A chain idler runs on a pin that stands still between two steel plates. The pin can be shifted sideways to tension the chain, then is locked.

- Plates: inner faces 73 mm apart, each with a slot for an M8 screw.
- The idler turns on two bearings, 12 × 24 × 6 mm, side by side. Their common mid-plane is 8.65 mm from one plate.
- A spacer tube, 12.2 mm in the bore, fills the pin from the bearings to 0.1 mm short of the other plate.
- Locking must grip the bearings' inner rings, and the pin with its parts must go in between the plates as one, from below.
- Load: up to 3.3 kN across the pin at the idler, from a taut chain.
- Two per vehicle, for a single vehicle.

The load sits close to one plate, so the pin bends most at the idler: 3.3 kN × 64.35 / 73 × 8.65 mm = 25 N m. There the pin is 12 mm across and already hollowed by its M8 thread, which leaves 136 mm³ and 185 MPa. That suits 42CrMo4 and would be tight for mild steel.

It is turned as a headed pin. The 16 mm head, 2.55 mm thick, fills the space between bearings and near plate and backs the inner ring. The shank is 11.98 mm, a slip fit in the bearings.

From head to far end the pin is 0.3 mm shorter than the bearings and spacer it carries. Tightening the far screw therefore squeezes spacer and inner rings against the head, and not the pin's own end against the plate. Overall length is 72.5 mm, so it slips in. Both ends are tapped M8, 14 mm deep.

CAD program (CadQuery, mm):

```python
"""Idler shaft, along z. The origin lies midway between the plates, and the head is at the +z end."""

from math import radians, tan
import cadquery as cq

FIT = 0.02
GAP = 73
INSIDE = GAP / 2
REACH = INSIDE - 0.1
END_SCREW = (8, 16)
END_TAP = (14, 18)
IDLER_BEARING = (12, 24, 6)
TOOTH_W = 4.3
SPROCKET_FACE = 30
CHAIN_X = SPROCKET_FACE - TOOTH_W / 2
IDLER_HEAD = 16
THREAD_PITCH = {3: 0.5, 4: 0.7, 5: 0.8, 6: 1, 8: 1.25, 12: 1.75}


def turned(profile):
    """Revolves (radius, height) corners about the z axis."""
    return cq.Workplane("XZ").polyline(profile).close().revolve(360, (0, 0), (0, 1))


def idler_shaft_profile():
    """A headed pin, 0.3 shorter than what it carries, so that its screw clamps the inner rings."""
    r, head, shoulder, end = (IDLER_BEARING[0] - FIT) / 2, IDLER_HEAD / 2, CHAIN_X + IDLER_BEARING[2], 0.3 - REACH
    return [(0, end), (r - 0.5, end), (r, end + 0.5), (r, shoulder), (head, shoulder), (head, REACH - 0.5), (head - 0.5, REACH), (0, REACH)]


def end_hole(z, way):
    """A blind tapped hole from height z, going up (way = 1) or down (way = -1)."""
    d = END_SCREW[0]
    r = (d - THREAD_PITCH[d]) / 2
    tap, depth = END_TAP
    corners = [(0, 0), (d / 2, 0), (d / 2, tap), (r, tap), (r, depth), (0, depth + r / tan(radians(59)))]
    return turned([(x, z + way * h) for x, h in corners])


profile = idler_shaft_profile()

result = (
    turned(profile)
    .cut(end_hole(profile[0][1], 1))
    .cut(end_hole(profile[-1][1], -1))
)
```
